A 3.1 kg battery pack slides into a drone from the tail, and one small catch must hold it against a 60 N pull, yet let go under a thumb. The catch turns on an upright 6 mm sleeve standing on the shelf; measured from that axis, the pack's side is 6.7 mm inward, with a step 3.5 mm deep and 5 mm high whose face lies 24.2 mm forward, and the frame's side plate, 1.5 mm thick, has its outer face 1.7 mm inward and its rear edge 9.5 mm forward. A torsion spring on the same sleeve, above the catch, pushes outward with 27 to 35 N mm through a straight leg 3.6 mm inward of the axis and 9.5 mm long toward the tail; 200 are needed a year.

The pull should close the catch, not open it. The nose meets the pack's step about 8 mm inward of the pivot, so 60 N turns it further in with about 490 N mm, and the spring only has to bring it there.

Something must then stop it. I use the side plate's rear edge: a fork straddles it. The outer finger, 2.3 mm thick, lands on the plate's outside when the catch is in; the nose's back lies flat on the inside when it is held out, 9° away. At the finger's root the pull makes about 70 MPa, which suits 7075.

The body is 4 mm thick, so it fits the 5 mm step. The nose is 2.7 mm thick and leaves the pack 1.4 mm of travel before it catches. Behind the pivot a thumb piece rises to 7.5 mm, high enough for the spring's leg to bear on it; at 11.5 mm from the axis the thumb needs about 3 N. All of it is milled from one side.

The model, in build123d:

```python
"""Pack latch. A pawl about its pivot. Its fork straddles the side plate's rear edge, which stops it both ways."""

import math
from build123d import *

SIDE_T = 1.5
FRAME_X = 50  # outer face of the side plates
PLATE_X = FRAME_X - SIDE_T
LATCH_R = 5
LATCH_BORE = 6.1
LATCH_T = 4
LATCH_SWING = 9
LATCH_NOSE, LATCH_FINGER, LATCH_THUMB = (24, 2.7), (14, 2.3), (11.5, 2.5, 7.5)  # length from the pivot and thickness; the thumb piece's height
LATCH_FORK = (7.2, 1.3)
LATCH_WIRE = 0.8
LATCH_COIL = 3.6
LATCH_X = PLATE_X - LATCH_WIRE / 2 + LATCH_COIL


def outline(points, plane=Plane.XY):
    """A face through corners (x, y) or (x, y, radius)."""
    edges, ends = [], []
    for before, (x, y, *r), after in zip([points[-1], *points], points, [*points[1:], points[0]]):
        at = Vector(x, y)
        a, b = (Vector(*before[:2]) - at).normalized(), (Vector(*after[:2]) - at).normalized()
        half = math.acos(max(-1, min(1, a.dot(b)))) / 2
        if r and r[0] > 0:
            ends.append((at + a * (r[0] / math.tan(half)), at + b * (r[0] / math.tan(half))))
            edges.append(Edge.make_three_point_arc(ends[-1][0], at + (a + b).normalized() * (r[0] / math.sin(half) - r[0]), ends[-1][1]))
        else:
            ends.append((at, at))
    edges += [Edge.make_line(a[1], b[0]) for a, b in zip(ends, [*ends[1:], ends[0]]) if (a[1] - b[0]).length > 1e-5]
    face = Face(Wire(edges))
    return (face if face.normal_at().Z > 0 else -face).transform_shape(plane.reverse_transform)


def prisms(shapes, plane, amount, mode=Mode.ADD):
    extrude([outline(points, plane) for points in shapes], amount=abs(amount), dir=plane.z_dir * math.copysign(1, amount), mode=mode)


def prism(points, plane, amount, mode=Mode.ADD):
    prisms([points], plane, amount, mode)


def discs(plane, points, d, amount, mode=Mode.ADD):
    extrude([Face(Wire.make_circle(d / 2, Plane(plane.from_local_coords(q), plane.x_dir, plane.z_dir))) for q in points], amount=abs(amount),
            dir=plane.z_dir * math.copysign(1, amount), mode=mode)


def holes(plane, points, d, depth):
    discs(plane, points, d, -depth, Mode.SUBTRACT)


def swung(x, y):
    """A point of a pawl that is held out along its side plate, as it lies when the pawl is in."""
    return tuple(Vector(x, y).rotate(Axis.Z, -LATCH_SWING))[:2]


with BuildPart() as p:
    (nose, thick), (finger, wide), (thumb, pad, high), (root, r) = LATCH_NOSE, LATCH_FINGER, LATCH_THUMB, LATCH_FORK
    inner, outer, lean = PLATE_X - LATCH_X, FRAME_X - LATCH_X, math.radians(LATCH_SWING)
    tip = swung(inner - thick, -nose)
    back = [((inner + y * math.sin(lean)) / math.cos(lean), y) for y in (tip[1], -root)]
    prism([tip, back[0], (*back[1], r), (outer, -root, r), (outer, -finger), (outer + wide, -finger, 1), (outer + wide, -LATCH_R, r), (LATCH_R, -LATCH_R, 3), (LATCH_R, LATCH_R, 4),
           (inner + pad, LATCH_R, r), (inner + pad, thumb), (inner, thumb), (inner, LATCH_R, 3), (*swung(inner - thick, 0), 3)], Plane.XY, LATCH_T)
    prism([(inner, thumb), (inner, thumb - LATCH_R), (inner + pad, thumb - LATCH_R), (inner + pad, thumb)], Plane.XY, high)
    holes(Plane.XY.offset(LATCH_T), [(0, 0)], LATCH_BORE, LATCH_T)

result = p.part
```
